Two round leads, 6 mm across, leave a motor through a 14 mm port in its flat side. Their jackets end beside the port, 7.5 mm from its centre, and only the cores, 1.8 mm across at most, pass through it. A loose nylon sleeve with a 12.7 mm bore lines the port; its 15.8 mm rim is sunk in the face, and this part's walls keep it in. This part covers the port, turns the wires through a right angle and holds the leads against a pull, so that no strain reaches the joints inside. Take the port's centre on the flat face as datum. The leads lie on that face side by side, 3.1 mm either side of the centre line, and run off along x. The face has M3 threads at y = ±12 mm. It works indoors in dust, close to a warm motor. The yearly need is 400, and the lead must be replaceable.

A hood that is open underneath does all three jobs, with the motor's face as its floor. It is 22 mm long, 16 mm wide and 9 mm high, with 1.5 mm walls, and the hollow over the port gives the wires 7.5 mm of height in which to turn.

The last 6 mm is the grip, a 12.2 mm wide channel as high as the leads. Across its roof runs a rib 2 mm long that hangs 0.9 mm lower. When the two M3 screws draw the hood down, the rib bites into both jackets and presses them onto the motor. Undoing the screws frees the leads again. The ears are 4.5 mm thick, since they pass on that clamping force.

Printing in nylon powder needs no tool, and 400 a year of so small a part wouldn't repay a mould. PA12 is tough enough for the clamping.

CAD program (CadQuery, mm):

```python
"""Lead outlet. The hood over the motor's port. The origin is the port's centre on the flat face; z looks out of the motor, and x runs along the leads, away from the port."""

import cadquery as cq

CLEAR = {3: 3.4, 4: 4.5, 5: 5.5, 6: 6.6}
PORT_D = 14
OUTLET_SCREW_Y = 12
OUTLET_W, OUTLET_L, OUTLET_H, OUTLET_EAR_T, OUTLET_WALL, OUTLET_GRIP = 16, 22, 9, 4.5, 1.5, 6
BITE, BITE_L = 0.9, 2  # a rib clamps the jackets onto the motor's face
LEAD_D = 6
LEAD_Y = 3.1

back = -PORT_D / 2 - OUTLET_WALL

hood = (
    cq.Workplane("XY", origin=(back, 0, 0))
    .box(OUTLET_L, OUTLET_W, OUTLET_H, centered=(False, True, False))
    .faces(">Z")
    .edges()
    .fillet(OUTLET_WALL)
)
ears = cq.Workplane("XY").slot2D(2 * OUTLET_SCREW_Y + 8, 8, 90).extrude(OUTLET_EAR_T)
cavity = cq.Workplane("XY", origin=(back + OUTLET_WALL, 0, 0)).box(
    OUTLET_L - OUTLET_WALL - OUTLET_GRIP,
    OUTLET_W - 2 * OUTLET_WALL,
    OUTLET_H - OUTLET_WALL,
    centered=(False, True, False),
)
leads = (
    cq.Workplane("YZ", origin=(back + OUTLET_L, 0, 0))
    .rect(2 * LEAD_Y + LEAD_D, 2 * LEAD_D)
    .extrude(-OUTLET_GRIP)
    .edges("|X")
    .fillet(LEAD_D / 2)
)
rib = cq.Workplane("XY", origin=(back + OUTLET_L - OUTLET_GRIP / 2, 0, LEAD_D - BITE)).box(
    BITE_L, 2 * LEAD_Y + LEAD_D, 2 * BITE, centered=(True, True, False)
)
screws = (
    cq.Workplane("XY")
    .pushPoints([(0, OUTLET_SCREW_Y), (0, -OUTLET_SCREW_Y)])
    .circle(CLEAR[3] / 2)
    .extrude(OUTLET_EAR_T)
)

result = hood.union(ears).cut(cavity).cut(leads).union(rib).cut(screws)
```
